- Outer lid over the base of an outdoor patrol robot: sheds rain and dirt, and hides deck and wiring.
- Heights from the ground, plan from the robot's centre, x forward.
- Meets a skirt whose top edge is at 295: 814 × 660 mm in plan, ends bowed to R1115, corners R16. A trim strip covers the joint up to 300.
- Rests on four 16 mm posts, tapped M6, at (±196, ±246), tops at 324.5. On each, a screwed button with a 32 mm head holds it down; the button's 10 mm spigot passes through the lid and seats on the post.
- A 110 mm sensor column rises through the centre to 398; nothing may stand higher than that.
- Four 48 mm strut feet at (±336, ±252) come up to 321.
- A 22 mm panel connector sits at (−262, −240).
- −20 to 60 °C, full sun, on an aluminium deck.
- 40 needed yearly, with little money for tools.

A lid over 800 mm long at 40 a year rules out an injection mould. I vacuum form it from ASA, which stands sunlight, over a single form, then rout the openings and paint it.

The form asks for draft and round edges: the rim leans in by 3°, and the outer edges are rounded 8 mm. The hem lies 0.6 mm inside the skirt's outline, so the trim passes over it.

From the rim at 316 mm the cover steps up to a plateau at 328 mm. With a 3.5 mm wall, the plateau's underside lands on the posts. A low dome with four ridges then climbs to 376 mm at the column, so water runs outward.

ASA grows more than the deck. At a post, 315 mm from the centre, 40 K make 72 × 10⁻⁶ × 315 × 40 = 0.9 mm. The holes there are 13 mm, for 10 mm spigots. The strut feet have 2 mm of air all round.

CAD program (FreeCAD, mm):

```python
"""Top cover."""

from math import asin, atan2, cos, exp, pi, radians, sin, tan

import FreeCAD as App
import Part
from FreeCAD import Vector

PANEL_HOLE = 22.3
PLAN = (407, -407, 330, 16, 1115)
COVER_WALL, COVER_LOW, RIM_Z, RIM_ROUND, PLATEAU_Z, SUMMIT_Z = 3.5, 296, 316, 8, 328, 376
PLATEAU_FOOT, PLATEAU_TOP = (292, -292, 300, 60), (280, -280, 284, 48)
DOME = [(325, 256, 216, 3.6, 20), (334, 200, 168, 3, 66), (345, 148, 128, 2.6, 62), (359, 101, 93, 2.2, 30), (SUMMIT_Z, 66, 66, 2, 0)]  # z, half length, half width, fullness, reach of the ridges
RIDGE_ANGLE, RIDGE_WIDTH = 38, 30
KNOB_X = 196
KNOB_Y = 246
PEDESTAL_D = 110
LOWER_GLAND = (-262, -240)
CROSS_X = 336
PAD_D = 48
FOOT_X = CROSS_X
FOOT_Y = 252


def grid(dx, dy, nx=2, ny=2):
    return [((i - (nx - 1) / 2) * dx, (j - (ny - 1) / 2) * dy) for i in range(nx) for j in range(ny)]


def above(points, z=0):
    return [Vector(x, y, z) for x, y in points]


def drill(shape, places, d, depth):
    """Plain holes, each down the -Z of its place."""
    return shape.cut([Part.makeCylinder(d / 2, depth, place, Vector(0, 0, -1)) for place in places])


def outline(front, rear, half, corner, bow=None, inset=0.0, z=0.0):
    """A plan with straight sides, round corners and straight or bowed ends."""
    front, rear, half, corner = front - inset, rear + inset, half - inset, corner - inset
    lean = asin((half - corner) / (bow - inset - corner)) if bow else 0
    sag = (bow - inset - corner) * (1 - cos(lean)) if bow else 0
    middle, ends = (lean + pi / 2) / 2, []
    for way, end in ((1, front), (-1, rear)):
        right, left = [
            [Vector(end - way * (corner + sag - corner * cos(a)), side * way * (half - corner + corner * sin(a)), z) for a in (lean, middle, pi / 2)]
            for side in (-1, 1)
        ]
        across = Part.Arc(right[0], Vector(end, 0, z), left[0]) if bow else Part.LineSegment(right[0], left[0])
        edges = [Part.Arc(*right[::-1]).toShape(), across.toShape(), Part.Arc(*left).toShape()]
        ends.append((right[-1], edges, left[-1]))
    (fore_start, fore, fore_end), (aft_start, aft, aft_end) = ends
    return Part.Wire([*fore, Part.LineSegment(fore_end, aft_start).toShape(), *aft, Part.LineSegment(aft_end, fore_start).toShape()])


KNOBS = grid(2 * KNOB_X, 2 * KNOB_Y)


def dome_section(z, length, width, fullness, ridge):
    points = []
    for k in range(72):
        a = radians(5 * k)
        r = (abs(cos(a) / length) ** fullness + abs(sin(a) / width) ** fullness) ** (-1 / fullness)
        aside = (r + ridge) * sin(atan2(abs(sin(a)), abs(cos(a))) - radians(RIDGE_ANGLE))
        r += ridge * exp(-((aside / (RIDGE_WIDTH + ridge / 3)) ** 2))
        points.append(Vector(r * cos(a), r * sin(a), z))
    curve = Part.BSplineCurve()
    curve.interpolate(Points=points, PeriodicFlag=True, Parameters=[float(k) for k in range(73)])
    return Part.Wire([curve.toShape()])


def round_top(shape, z, radius):
    """Fillet the edges that lie at the height z."""
    return shape.makeFillet(radius, [e for e in shape.Edges if abs(e.CenterOfMass.z - z) < 0.01])


def cover_form(wall=0.0, past=0.0):
    """The top cover as a solid; with wall, the room inside it, which runs past the rim."""
    low, draft = COVER_LOW - past, tan(radians(3))
    slope = wall * 0.4  # where the plateau's flank lies, 0.4 of a wall further in and a wall lower
    form = Part.makeLoft([outline(*PLAN, inset=wall + 0.6 + draft * (z - COVER_LOW), z=z) for z in (low, RIM_Z - wall)], True, True)
    form = round_top(form, RIM_Z - wall, RIM_ROUND - wall)
    plateau = Part.makeLoft([outline(*PLATEAU_FOOT, inset=slope - 3, z=RIM_Z - 2 - wall), outline(*PLATEAU_TOP, inset=slope, z=PLATEAU_Z - wall)], True, True)
    form = round_top(form.fuse(plateau), PLATEAU_Z - wall, RIM_ROUND - wall)
    sections = [dome_section(z - wall, length - slope * k / 5, width - slope * k / 5, *rest) for k, (z, length, width, *rest) in enumerate(DOME)]
    return form.fuse(Part.makeLoft(sections, True, False, False, 8))


cover = cover_form().cut(cover_form(COVER_WALL, 1))
cover = drill(cover, [Vector(0, 0, SUMMIT_Z)], PEDESTAL_D + 1.5, 20)
cover = drill(cover, above(grid(2 * FOOT_X, 2 * FOOT_Y), RIM_Z), PAD_D + 4, COVER_WALL)
cover = drill(cover, above(KNOBS, PLATEAU_Z), 13, COVER_WALL)  # room for the sheet to grow in the sun
cover = drill(cover, above([LOWER_GLAND], PLATEAU_Z), PANEL_HOLE, COVER_WALL)

result = cover
Part.show(result)
```
